Twenty a year of this part go on the 20 mm wheel axles of an underwater cart, to give a 25 mm shaft seal something to run on. It is clamped between a ball bearing's inner ring and a wheel hub, 8.5 mm apart; allow 10 kN of clamping. Counted from the bearing, the seal's lip runs at 4.5 mm, at up to 62 rpm, with grease inside and gritty sea water at 1.5 bar outside. The seal comes in a cap that goes on from the wheel's end, and water must not creep along the axle either.

Grit under the lip wears a groove, so the running surface is a separate sleeve that can be changed without scrapping the axle. It is turned from 316, ground to 24.95 mm and hard-chromed 0.025 mm thick, which brings it to the seal's 25 mm.

Its length is the 8.5 mm between bearing and hub. The last 1.5 mm on the wheel's side drop by 0.8 mm in diameter, a lead-in of 15° over which the lip slides unhurt; the lip itself runs on the full land.

The 20.03 mm bore slips onto the axle. A groove in its middle, 2 mm wide and 22.4 mm across, holds an O-ring that closes the path along the axle. That is the thinnest section, 95 mm², and 10 kN of clamping put 105 MPa on it.

The part in build123d (millimetres):

```python
"""Seal sleeve. The lip seal runs on it; an O-ring seals it to the axle."""

from build123d import *

WHEEL_Y = 82
FIT = 0.03
B6004 = (20, 42, 12)
SEAL = (25, 35, 6)
GLAND_W = 2
GLAND_DEPTH = 1.2
CHROME = 0.025
LEAD_IN_L = 1.5
LEAD_IN_STEP = 0.8
LAND_D = SEAL[0] - 2 * CHROME
GEAR_BACK = 36
GEAR_SHIM_T = 2
AXLE_D = 20
AXLE_BEARING_Y = GEAR_BACK + GEAR_SHIM_T
WHEEL_HUB_L = 47
WHEEL_SEAT_Y = WHEEL_Y - WHEEL_HUB_L / 2
SEAL_SLEEVE_L = WHEEL_SEAT_Y - AXLE_BEARING_Y - B6004[2]
ON_END = (Align.CENTER, Align.CENTER, Align.MIN)


def contour(outside, inside=None):
    """The closed half section of a turned piece as (radius, z), its chamfers worked in."""
    inside = inside or [(0, outside[0][1]), (0, outside[-1][1])]
    corners = [*outside, *reversed(inside)]
    spots = [Vector(c[0] / 2, c[1]) for c in corners]
    points = []
    for k, (corner, spot) in enumerate(zip(corners, spots)):
        if len(corner) == 3:
            points += [spot + (spots[n % len(spots)] - spot).normalized() * corner[2] for n in (k - 1, k + 1)]
        else:
            points.append(spot)
    return [(p.X, p.Y) for p in points]


def outline(points, plane=Plane.XY, corner=0):
    with BuildSketch(plane) as sketch:
        with BuildLine():
            Polyline(*points, close=True)
        make_face()
        if corner:
            fillet(sketch.vertices(), corner)
    return sketch.sketch


def half_section(outside, inside=None, plane=Plane.XZ):
    return outline(contour(outside, inside), plane)


SEAL_SLEEVE = ([(LAND_D, 0, 0.3), (LAND_D, SEAL_SLEEVE_L - LEAD_IN_L), (LAND_D - LEAD_IN_STEP, SEAL_SLEEVE_L)], [(AXLE_D + FIT, 0, 0.3), (AXLE_D + FIT, SEAL_SLEEVE_L, 0.3)])
SLEEVE_GLAND_ROOT, SLEEVE_GLAND_Z = AXLE_D + 2 * GLAND_DEPTH, (SEAL_SLEEVE_L - GLAND_W) / 2

with BuildPart() as sleeve:
    revolve(half_section(*SEAL_SLEEVE), Axis.Z)
    with Locations((0, 0, SLEEVE_GLAND_Z)):
        Cylinder(SLEEVE_GLAND_ROOT / 2, GLAND_W, align=ON_END, mode=Mode.SUBTRACT)

result = sleeve.part
```
